This skin covers the top of a model aircraft's right wing panel (right as seen from ahead) and carries its bending beyond the joiner tube.

- Glued to a foam core 443.5 mm long and, over the last 5 mm of the chord, to a cedar trailing strip. The skin's rear edge is straight.
- Section chord 222 mm at the root and 143 mm at the tip. Height of the outer face above the chord plane at 3, 11, 25, 50, 80 and 100 % of the chord: root 5.6, 10.0, 13.5, 14.1, 9.0, 3.0; tip 4.6, 7.5, 9.7, 10.1, 6.8, 3.0. The leading strip begins at 3 %.
- A servo frame, 38 along the span by 36, corners 3.5, comes up through it. Its middle is 207.5 from the root end and 69.5 ahead of the rear edge.
- Bending at the frame: 0.9 N m.
- Every gram counts. It gets a film covering.
- 200 a year.

The load is small. At the servo opening the wing is about 20 mm deep between skins, so 0.9 N m puts some 45 N into each. About 143 mm of skin is left there beside the opening; at 0.5 mm thick that is 0.6 MPa. Mass and handling decide, so I use 0.5 mm cedar, with the grain along the span, where the bending acts.

The wing tapers in straight lines from root to tip, so the sheet bends one way only. It is cut flat, rolled to the section and glued down, with no mould. The foam under it holds the shape.

The opening is 38.4 x 36.4 mm with 3.7 mm corners. That leaves 0.2 mm all round the frame, so the skin can go on first and the frame still drops in.

The part in build123d (millimetres):

```python
"""Right upper skin, where it sits in the aircraft.

Origin: the tip of the aircraft's nose, in the chord plane; x along the span, y aft, z up.
The skin's root end is at x = 57 and its rear edge at y = 347.5.
"""

import math
from build123d import *

SPAN = 1010
PLATE_T = 2.5
ROOT_X, TIP_X = 55, SPAN / 2 - PLATE_T
ROOT_LE = 125
TIP_LE = 205
HINGE_Y = 348
SWEEP = (TIP_LE - ROOT_LE) / (TIP_X - ROOT_X)
GLUE = 0.1  # bond line
HINGE_T, HINGE_GAP = 6, 1
WING_END = HINGE_Y - HINGE_GAP / 2
ARCH, ARCH_POWER, NOSE_TRIM = 0.163, 0.6, 0.008
NOSE_SHARE = 0.03  # share of the chord that the leading strip takes
SHARES = (NOSE_SHARE, 0.045, 0.07, 0.11, 0.17, 0.25, 0.35, 0.5, 0.65, 0.8, 0.9, 1)
SKIN_T = 0.5
RIB_T = 2
CORE_X0, CORE_X1 = ROOT_X + RIB_T, TIP_X - RIB_T
FRAME_X = 264.5
FRAME_Y = 278
FRAME_SIZE = (38, 36)
FRAME_R = 3.5


def leading_edge(x):
    return ROOT_LE + (x - ROOT_X) * SWEEP


def ordinate(x, share, inset=0.0):
    """y and z of the wing's face at a share of the chord, inset under it, and its slope there."""
    chord = WING_END - leading_edge(x)
    arch = ARCH * share**ARCH_POWER - NOSE_TRIM
    slope = ARCH * ARCH_POWER * share ** (ARCH_POWER - 1) * (1 - share) - arch
    depth = inset / math.hypot(1, slope)
    return leading_edge(x) + share * chord + depth * slope, HINGE_T / 2 + chord * arch * (1 - share) - depth, slope


def flank(x, side, inset=0.0, rise=0.0):
    """The wing's upper (1) or lower (-1) face at x, from the leading strip to the hinge."""
    rows = [ordinate(x, share, inset) for share in SHARES]
    chord = WING_END - leading_edge(x)
    ways = [Vector(0, chord, side * chord * row[2]) for row in (rows[0], rows[-1])]
    return Edge.make_spline([Vector(x, y, side * (z + rise)) for y, z, _ in rows], ways, parameters=list(SHARES), scale=False)


def between(a, b):
    """The face between two curves whose ends are joined by straight lines."""
    return Face(Wire([a, Edge.make_line(a @ 1, b @ 1), b, Edge.make_line(b @ 0, a @ 0)]))


face = 1

with BuildPart() as skin:
    loft([between(flank(x, face), flank(x, face, SKIN_T)) for x in (CORE_X0, CORE_X1)], ruled=True)
    if face > 0:
        with BuildSketch():
            with Locations((FRAME_X, FRAME_Y)):
                RectangleRounded(FRAME_SIZE[0] + 4 * GLUE, FRAME_SIZE[1] + 4 * GLUE, FRAME_R + 2 * GLUE)
        extrude(amount=20, mode=Mode.SUBTRACT)

result = skin.part
```
